A spring winds a hose into its reel until a stop on the hose meets the exit rollers. The stop is made of two halves, and this is one of them; 3,000 are needed a year. The hose is 29 mm in diameter. It leaves between two horizontal rollers of 25.4 mm diameter with their axes 74 mm apart, and normally lies on the lower one, so the hose's centre runs 27.2 mm above that roller's axis. The spring holds the stop there with about 50 N, and it arrives with a knock. It must not slip along the hose, must be movable by the user with hand tools, and lives outdoors among air and water lines.

The knock calls for rubber and the weather for EPDM, compression moulded at a hard 90 Shore A so that it can clamp. Both halves are alike, so one mould serves.

Together they form a body of 106 mm diameter and 42 mm length. Its edges are rounded at 18 mm, which leaves the end face flat out to 35 mm radius. The lower roller's axis is at 27.2 mm, so the flat face takes the hit.

The bore is 28.2 mm on a 29 mm hose, and the split faces stay 1.5 mm apart, so two M6 screws, 33 mm either side of the hose, really squeeze it. Each half has one round pocket for a screw head and one hexagonal pocket that keeps a plain nut from turning.

Two slots, 9 mm wide, are cored from the split face. They leave 8 mm ribs, which cure more evenly than a solid lump.

The part in OpenSCAD (millimetres):

```openscad
// Stop half. The hose runs along x. Each half takes one screw's head and one plain nut, so both are alike. 90 Shore A.

$fn = 96;

M6_HOLE = 6.6;

STOP_D = 106;
STOP_T = 42;
STOP_EDGE = 18;
STOP_SCREW_Z = 33;
STOP_POCKET = 13;

STOP_BORE = 28.2;
STOP_GAP = 1.5;
STOP_SEAT = 20;
STOP_CORE = 9;
STOP_CORE_L = 38;
STOP_CORE_H = 38;
STOP_RIB = 8;

module body() {
    rotate([0, 90, 0])
        rotate_extrude($fn = 192)
            hull() {
                translate([0, -STOP_T / 2])
                    square([STOP_D / 2 - STOP_EDGE, STOP_T]);
                for (s = [-1, 1])
                    translate([STOP_D / 2 - STOP_EDGE, s * (STOP_T / 2 - STOP_EDGE)])
                        circle(r = STOP_EDGE);
            }
}

module bore() {
    rotate([0, 90, 0])
        cylinder(d = STOP_BORE, h = 2 * STOP_T, center = true);
}

module upper() {
    translate([-STOP_D, -STOP_D, STOP_GAP / 2])
        cube([2 * STOP_D, 2 * STOP_D, STOP_D]);
}

module screws() {
    for (y = [STOP_SCREW_Z, -STOP_SCREW_Z])
        translate([0, y, 0])
            cylinder(d = M6_HOLE, h = STOP_D);
}

module head_pocket() {
    translate([0, STOP_SCREW_Z, STOP_SEAT])
        cylinder(d = STOP_POCKET, h = STOP_D);
}

module nut_pocket() {
    translate([0, -STOP_SCREW_Z, STOP_SEAT])
        rotate([0, 0, 30])
            cylinder(d = 2 * 5.1 / cos(30), h = STOP_D, $fn = 6);
}

module cores() {
    for (x = [-1, 1] * (STOP_CORE + STOP_RIB) / 2)
        linear_extrude(STOP_CORE_H)
            hull()
                for (y = [-1, 1] * (STOP_CORE_L - STOP_CORE) / 2)
                    translate([x, y])
                        circle(d = STOP_CORE);
}

module half() {
    difference() {
        intersection() {
            body();
            upper();
        }
        bore();
        screws();
        head_pocket();
        nut_pocket();
        cores();
    }
}

half();
```
